This is the crosspiece between two drawers in the front of a chest. Six go in each chest, so 9,000 a year.

It sits between uprights 475 mm apart, flush with their front. Each upright is two members deep: one from 0 to 19 mm behind the front face, another from 19 to 76 mm. Both are bored 8 mm, 13 deep, on the rail's mid-height, at 9.5 and 38 mm behind the face.

The drawer openings above and below leave it 25 mm of height. The drawers hang on slides and never rest on it. Its work is to hold the uprights at 475 mm, because the slides tolerate only 0.8 mm of variation a side, and to stop them twisting. Its front is seen and touched.

Holding a distance is a job for long grain, which hardly changes length with humidity. So the rail is pine, moulded to 50 × 25 mm, cut to 475 mm and bored in a jig.

The 50 mm depth lets it reach both members of each upright. A dowel at 9.5 mm ties it to the front one, and a second at 38 mm ties it to the one behind, with 8 mm of wood left behind that hole. Two dowels 28.5 mm apart also resist twisting, which one couldn't.

The dowels are 8 × 30 mm: 12 mm goes into the upright and 18 mm into the rail's end grain, where glue holds less well. The end holes are 19 mm deep, so a dowel can't bottom before the shoulder closes.

The four long edges are rounded 1.5 mm for hands and paint.

CAD program (CadQuery, mm):

```python
"""Drawer rail."""

import cadquery as cq

CASE_W = 1140
POST, FRAME_T, STILE_W = 76, 19, 38
RAIL_H = 25
EASE = 1.5  # broken edges
RAIL_D = 50
DOWEL_D, DOWEL_L, DOWEL_IN_FACE = 8, 30, 12
INNER_X = CASE_W / 2 - POST
BAY_W = INNER_X - STILE_W / 2
RAIL_DOWELS = (FRAME_T / 2, 38)
SIDES = (-1, 1)


def dowel_holes(side):
    """Dowel holes in one end of the rail."""
    depth = 1 + DOWEL_L - DOWEL_IN_FACE
    return (
        cq.Workplane("YZ", origin=(side * BAY_W / 2, 0, 0))
        .pushPoints([(y, 0) for y in RAIL_DOWELS])
        .circle(DOWEL_D / 2)
        .extrude(-side * depth)
    )


rail = (
    cq.Workplane("XY")
    .box(BAY_W, RAIL_D, RAIL_H, centered=(True, False, True))
    .edges("|X")
    .fillet(EASE)
)
for side in SIDES:
    rail = rail.cut(dowel_holes(side))

result = rail
```
